- A servo crank moves a robot arm's elbow through a push rod. This piece supports the far end of the crank's pin, so that the rod is held from both sides.
- Datum: the crank's axis.
- On the axis: the tip of a fixed M3 screw, on which the piece turns through 80°.
- 35 mm away: the crank's M3 pin screw. It comes through crank and rod, and its end must be held here. The rod turns on it.
- Across: the gap between rod and boom plate is 3.4 mm, and both move against this piece.
- Pin force: 5 N at servo stall with the rod square to the crank, up to 12 N at the worst angle of 25°.
- Indoor use, no lubrication. 2,000 a year.

With a 3.4 mm gap and two holes to join, this is a flat bar. Sheet of 3 mm leaves 0.2 mm of running play on each side. I cut it by laser from acrylic.

The hole on the axis is 3.2 mm, so the bar turns freely on the M3 screw. The one 35 mm away is drilled and tapped M3: the pin screw threads in and ties the bar to the crank, and the two move as one fork round the rod.

The bar is 8 mm wide with round ends, which leaves 2.4 mm of sheet beside the running hole. The worst 12 N over (8 − 3.2) × 3 = 14.4 mm² is 0.8 MPa, so strength does not decide the width; enough sheet round a thread does.

CAD program (FreeCAD, mm):

```python
"""Crank cheek."""

import FreeCAD as App
import Part
from FreeCAD import Vector

T = 3  # extruded acrylic sheet, within 0.15
M3 = 3
PIVOT_HOLE = 3.2  # an M3 screw runs in it
TAPPED = M3  # drilled and tapped, so that its screw leaves the acrylic without hoop stress
CRANK_L = 35
ROD_W = 8


def bar(start, end, width):
    r = width / 2
    outline = [
        Part.LineSegment(Vector(start, -r, 0), Vector(end, -r, 0)),
        Part.Arc(Vector(end, -r, 0), Vector(end + r, 0, 0), Vector(end, r, 0)),
        Part.LineSegment(Vector(end, r, 0), Vector(start, r, 0)),
        Part.Arc(Vector(start, r, 0), Vector(start - r, 0, 0), Vector(start, -r, 0)),
    ]
    wire = Part.Wire([e.toShape() for e in outline])
    return Part.Face(wire).extrude(Vector(0, 0, T))


def holes(shape, d, *places):
    for x, y in places:
        shape = shape.cut(Part.makeCylinder(d / 2, T + 2, Vector(x, y, -1)))
    return shape


cheek = bar(0, CRANK_L, ROD_W)
cheek = holes(cheek, PIVOT_HOLE, (0, 0))
cheek = holes(cheek, TAPPED, (CRANK_L, 0))

result = cheek
Part.show(result)
```
